A micro servo's upper housing also mounts it. Datum: middle of its rim, z up, x toward the output, mm. The rim is 22.5 × 12.0. The panel at z 0 has a 23.3 × 12.7 opening and 2 mm screws at x ±13.9.

At x 5.25 turn a 9.8 wheel (z 1.35–2.35), a 9.7 wheel (z 4.85–8.75, or 0.1 lower) and above it a 4.9 journal to carry. Its tab, radius 3.45–4.8, 45° wide, up to z 9.7, must stop at ±95° from +x. At x −0.71 a 1.2 pin ends at z 10.2 and needs holding; round it turn a 9.84 wheel (z 2.6–4.6) and a 3.8 pinion up to z 8.75. Horn from z 11.4.

Two 1.2 thread-forming screws reach z 4.65 at (9.95, −4.7) and (−9.95, 4.7); 0.9 pegs stand in the other corners. Stall: 0.157 N·m, 35 N sideways at z 15. See-through, no side cores, two million yearly.

The horn's side load and the stop both end here, so bearing, lugs and mounting ears are one piece of clear ABS. Injection moulding suits the volume, and everything inside is cored from below.

The roof is 1.3 mm thick. A round tower with a side lobe rises only where the last wheel and pinion need the height, with walls of about 0.9 mm. The journal runs in a 5.0 mm bore, 1.85 mm long, whose lower end takes the thrust. A blind seat in the lobe holds the pin's top.

Two lugs, 28° wide, end the tab's track. At stall, with the gear at its lowest, the tab presses with 0.157 / 0.0041 = 38 N on 1.35 × 0.75 mm of lug, 38 MPa, so there is little in hand.

The ears are 2.4 mm thick but hollowed by 1.3 mm from below, which keeps the wall even, and a 4 mm boss stays round each screw hole. The gate sits in a dimple on the tower, clear of the horn.

CAD program (build123d, mm):

```python
"""Top cover. Origin: the middle of its rim, on the upper seam."""

from math import radians, tan
from build123d import *

LENGTH, WIDTH, CORNER = 22.7, 12.2, 0.7  # at the lower seam, where the case is widest
DRAFT = 0.5
WALL = 1.1
LOWER_SEAM, UPPER_SEAM, ROOF, TOWER_TOP = 5.5, 16.0, 22.7, 26.7
EDGE = 0.3
COVE = 0.25  # radius between a room's walls and its floor or ceiling
LEAD_IN = 0.15
MOULDED_RUN = 0.1
SNUG = 0.03  # play of the gear pin in its top seat
END_PLAY = 0.1  # over each gear of a stack
WHEEL_GAP, TIP_GAP = 0.25, 0.15  # round a wheel: to the next wheel, and to a boss or an eased wall
STAGES = [(0.2, 9, 47, 20, 0.8, -1.26, 0.04, 2.4, 9.38),
          (0.25, 10, 38, 20, 0.6, -0.6, 0.06, 3.22, 9.8),
          (0.3, 8, 32, 20, 0.5, -0.5, 0.04, 3.25, 9.84),
          (0.4, 7, 23, 25, 0.3, -0.3, 0.04, 3.76, 9.7)]
CENTRES = [5.5, 6.0, 6.0, 6.0]  # of each stage
PIN_CLOSE, MOTOR_CLOSE = 0.04, 0.02
OUTPUT_X = (LENGTH - WIDTH) / 2
PIN_X = OUTPUT_X - CENTRES[3] + PIN_CLOSE
MOTOR_X = PIN_X - CENTRES[0] + MOTOR_CLOSE
TRAVEL = 90  # to each side of the middle
A_FACE, B_FACE, C_FACE, OUTPUT_FACE = 0.9, 1.0, 2.0, 3.9
A_Z = UPPER_SEAM + 0.2
B_Z = A_Z + A_FACE + WHEEL_GAP
C_Z = B_Z + B_FACE + WHEEL_GAP
OUTPUT_Z = C_Z + C_FACE + WHEEL_GAP
GEARS_TOP = OUTPUT_Z + OUTPUT_FACE
PIN_D = 1.2
PIN_TOP = 26.2
JOURNAL_D = 4.9
STOP_R1 = 4.8
STOP_ARC = 45
OVERTRAVEL = 5
TOWER_D, NECK_R = 11.9, 0.6
LOBE_D = 5.9
ROOF_WALL, TOWER_WALL = 1.3, 0.9  # the tower is thin only round the last stage and over the stop tab's track
BEARING_D, LUG_ARC, PIN_BOSS_D = 6.7, 28, 2.6
RECESS_LENGTH, RECESS_WIDTH, RECESS_X, RECESS_DEPTH, RECESS_R = 6.1, 9.4, -7.0, 0.15, 0.6
GATE_X, GATE_RING_D, GATE_D, GATE_DEPTH = 1.4, 1.2, 0.6, 0.12
TAB_SPAN, TAB_WIDTH, TAB_HEIGHT, TAB_POCKET = 32.3, 11.8, 2.4, 1.3
MOUNT_PITCH, MOUNT_D, MOUNT_SLOT, MOUNT_BOSS_D = 27.8, 2.2, 1.2, 4.0  # micro servo mount, for 2 mm screws
EJECTOR_D, EJECTOR_DEPTH, EJECTOR_X, EJECTOR_Y = 2.0, 0.05, 13.3, 3.5
ROOF_EJECTORS = [(2.6, -8.0, 2.6), (1.7, -0.5, 3.8)]  # diameter, x and y of each pair
POST_X, POST_Y, POST_D = 9.95, 4.7, 2.9
SCREW_POSTS = [(POST_X, -POST_Y), (-POST_X, POST_Y)]
PEG_POSTS = [(POST_X, POST_Y), (-POST_X, -POST_Y)]
SCREW_PILOT = 1.0
MOTOR_D = 10
MOTOR_FLATS = 8
MOTOR_Z = UPPER_SEAM - WALL  # the motor's front face, in the case below; it shapes nothing in this cover
ON_FLOOR = (Align.CENTER, Align.CENTER, Align.MIN)


def lean(height):
    """How far a drafted wall leans in over this height."""
    return height * tan(radians(DRAFT))


def drafted(outline, z, height):
    """A prism on the outline at level z, whose sides lean in along its height, up or down."""
    with BuildPart() as prism:
        extrude(Plane.XY.offset(z) * outline, height)
        draft(prism.faces() - prism.faces().filter_by(Plane.XY), Plane((0, 0, z), z_dir=(0, 0, height)), DRAFT)
    return prism.part


def case_outline(z, inset=0.0):
    """The case's outline at height z; with an inset, that of the room inside it."""
    inset += lean(abs(z - LOWER_SEAM))
    with BuildSketch() as outline:
        RectangleRounded(LENGTH - 2 * inset, WIDTH - 2 * inset, max(CORNER - inset, EDGE))
    return outline.sketch


def room(seam, z, height):
    """The room between the walls and the four corner posts, open at a seam that lies at level z of the piece, and coved at its closed end."""
    outline, pocket = case_outline(seam, WALL), motor_outline(lean(MOTOR_Z - seam))
    holds_motor = seam == LOWER_SEAM
    with BuildSketch() as section:
        add(outline)
        with Locations(*SCREW_POSTS, *PEG_POSTS):
            Circle(POST_D / 2, mode=Mode.SUBTRACT)
        fillet(section.vertices(), WALL / 2)
        if holds_motor:  # never so in this cover: only the case below has a pocket for the motor
            add(Pos(MOTOR_X, 0) * pocket)
    with BuildPart() as space:
        add(drafted(section.sketch, z, height))
        end = space.edges().group_by(Axis.Z)[-1 if height > 0 else 0]
        fillet(end.filter_by_position(Axis.X, PIN_X if holds_motor else -LENGTH, LENGTH), COVE)
    return space.part


def tower_outline(tower_d, lobe_d):
    """The tower round the output gear, with its lobe round the last pinion."""
    with BuildSketch() as outline:
        with Locations((OUTPUT_X, 0)):
            Circle(tower_d / 2)
        with Locations(((OUTPUT_X + PIN_X) / 2, 0)):
            SlotCenterToCenter(OUTPUT_X - PIN_X, lobe_d)
        fillet(outline.vertices().filter_by_position(Axis.X, PIN_X + 0.1, OUTPUT_X), NECK_R)
    return outline.sketch


def sector(inner_r, outer_r, start, arc):
    with BuildSketch() as outline:
        with BuildLine():
            inner, outer = CenterArc((0, 0), inner_r, start, arc), CenterArc((0, 0), outer_r, start, arc)
            Line(inner @ 0, outer @ 0)
            Line(inner @ 1, outer @ 1)
        make_face()
    return outline.sketch


def wheel_room(stage, gap):
    """The circle that the case leaves free round a wheel on the gear pin."""
    with BuildSketch() as outline:
        with Locations((PIN_X, 0)):
            Circle(STAGES[stage][-1] / 2 + gap)
    return outline.sketch


def motor_outline(play=0.0):
    with BuildSketch() as outline:
        Circle(MOTOR_D / 2 + play)
        Rectangle(MOTOR_FLATS + 2 * play, 2 * MOTOR_D, mode=Mode.INTERSECT)
        fillet(outline.vertices(), 1)
    return outline.sketch


roof, top = ROOF - UPPER_SEAM, TOWER_TOP - UPPER_SEAM
ceiling, tower_ceiling, track_ceiling = roof - ROOF_WALL, top - WALL, top - TOWER_WALL
thrust = GEARS_TOP + END_PLAY - UPPER_SEAM
track_end = TRAVEL + OVERTRAVEL + STOP_ARC / 2
lug = sector(JOURNAL_D / 2, (TOWER_D - TOWER_WALL) / 2, track_end, LUG_ARC)
track = sector(BEARING_D / 2, STOP_R1 + TIP_GAP, -track_end, 2 * track_end)
inset = TOWER_WALL - lean(ceiling)
tower_room, wheel_c = tower_outline(TOWER_D - 2 * inset, LOBE_D - 2 * inset), wheel_room(2, TIP_GAP + lean(C_Z + C_FACE - UPPER_SEAM))
with BuildPart() as cover:
    add(drafted(case_outline(UPPER_SEAM), 0, roof))
    fillet(cover.edges().group_by(Axis.Z)[-1], EDGE)

    # Tower
    add(drafted(tower_outline(TOWER_D, LOBE_D), ceiling, top - ceiling))
    fillet(cover.edges().group_by(Axis.Z)[-1], EDGE)

    # Mounting tabs, cored out from below round a boss
    with BuildPart() as tabs:
        with BuildSketch():
            RectangleRounded(TAB_SPAN, TAB_WIDTH, CORNER)
        extrude(amount=TAB_HEIGHT, taper=DRAFT)
        fillet(tabs.edges().group_by(Axis.Z)[-1], LEAD_IN)
    with BuildSketch(Plane.XZ):  # a blend at each root
        with Locations((LENGTH / 2 - lean(UPPER_SEAM + TAB_HEIGHT + EDGE - LOWER_SEAM) + EDGE, TAB_HEIGHT + EDGE)):
            Rectangle(2 * EDGE, 2 * EDGE, align=Align.MAX)
            Circle(EDGE, mode=Mode.SUBTRACT)
        mirror(about=Plane.YZ)
    extrude(amount=TAB_WIDTH / 2 - CORNER, both=True)
    with BuildSketch():
        RectangleRounded(TAB_SPAN - 2 * WALL, TAB_WIDTH - 2 * WALL, EDGE)
        Rectangle(LENGTH, WIDTH, mode=Mode.SUBTRACT)
        with GridLocations(MOUNT_PITCH, 0, 2, 1):
            Circle(MOUNT_BOSS_D / 2, mode=Mode.SUBTRACT)
    extrude(amount=TAB_POCKET, mode=Mode.SUBTRACT)
    with BuildSketch():
        with GridLocations(MOUNT_PITCH, 0, 2, 1):
            Circle(MOUNT_D / 2)
        with GridLocations(TAB_SPAN, 0, 2, 1):
            Rectangle(TAB_SPAN - MOUNT_PITCH, MOUNT_SLOT)
    extrude(amount=TAB_HEIGHT, mode=Mode.SUBTRACT)

    # Rooms for the gears; the walls are eased where the wheels pass
    add(room(UPPER_SEAM, 0, ceiling), mode=Mode.SUBTRACT)
    add(drafted(tower_room, 0, tower_ceiling), mode=Mode.SUBTRACT)
    extrude(wheel_c, ceiling - 2 * COVE, taper=DRAFT, mode=Mode.SUBTRACT)

    # Output bearing, whose end takes the thrust, and the two lugs that end the stop tab's track
    with BuildSketch(Plane((OUTPUT_X, 0, thrust))):
        add(lug)
        mirror(about=Plane.XZ)
        Circle(BEARING_D / 2)
    extrude(amount=tower_ceiling - thrust)
    extrude(Plane((OUTPUT_X, 0, tower_ceiling)) * track, track_ceiling - tower_ceiling, mode=Mode.SUBTRACT)
    with Locations(Plane((OUTPUT_X, 0, thrust), z_dir=(0, 0, -1))):
        CounterSinkHole((JOURNAL_D + MOULDED_RUN) / 2, JOURNAL_D / 2 + LEAD_IN, top - thrust)

    # Seat for the top of the gear pin
    with Locations((PIN_X, 0, thrust)):
        Cylinder(PIN_BOSS_D / 2, tower_ceiling - thrust, align=ON_FLOOR)
    with Locations(Plane((PIN_X, 0, thrust), z_dir=(0, 0, -1))):
        CounterSinkHole((PIN_D + SNUG) / 2, PIN_D / 2 + LEAD_IN, PIN_TOP + END_PLAY - UPPER_SEAM - thrust)

    # Pilot holes for the screws and pegs
    with Locations(*[Plane((x, y, 0), z_dir=(0, 0, -1)) for x, y in SCREW_POSTS + PEG_POSTS]):
        CounterSinkHole(SCREW_PILOT / 2, SCREW_PILOT / 2 + LEAD_IN, ceiling)

    # Recess in the roof, gate dimple and ejector pads
    with BuildSketch(Plane.XY.offset(roof)):
        with Locations((RECESS_X, 0)):
            RectangleRounded(RECESS_LENGTH, RECESS_WIDTH, RECESS_R)
    extrude(amount=-RECESS_DEPTH, mode=Mode.SUBTRACT)
    with BuildSketch(Plane((GATE_X, 0, top))):
        Circle(GATE_RING_D / 2)
        Circle(GATE_D / 2, mode=Mode.SUBTRACT)
    extrude(amount=-GATE_DEPTH, mode=Mode.SUBTRACT)
    with BuildSketch(Plane.XY.offset(TAB_POCKET)):
        with GridLocations(2 * EJECTOR_X, 2 * EJECTOR_Y, 2, 2):
            Circle(EJECTOR_D / 2)
    with BuildSketch(Plane.XY.offset(ceiling)):
        for d, x, y in ROOF_EJECTORS:
            with Locations((x, y), (x, -y)):
                Circle(d / 2)
    extrude(amount=EJECTOR_DEPTH, mode=Mode.SUBTRACT)

result = cover.part
```
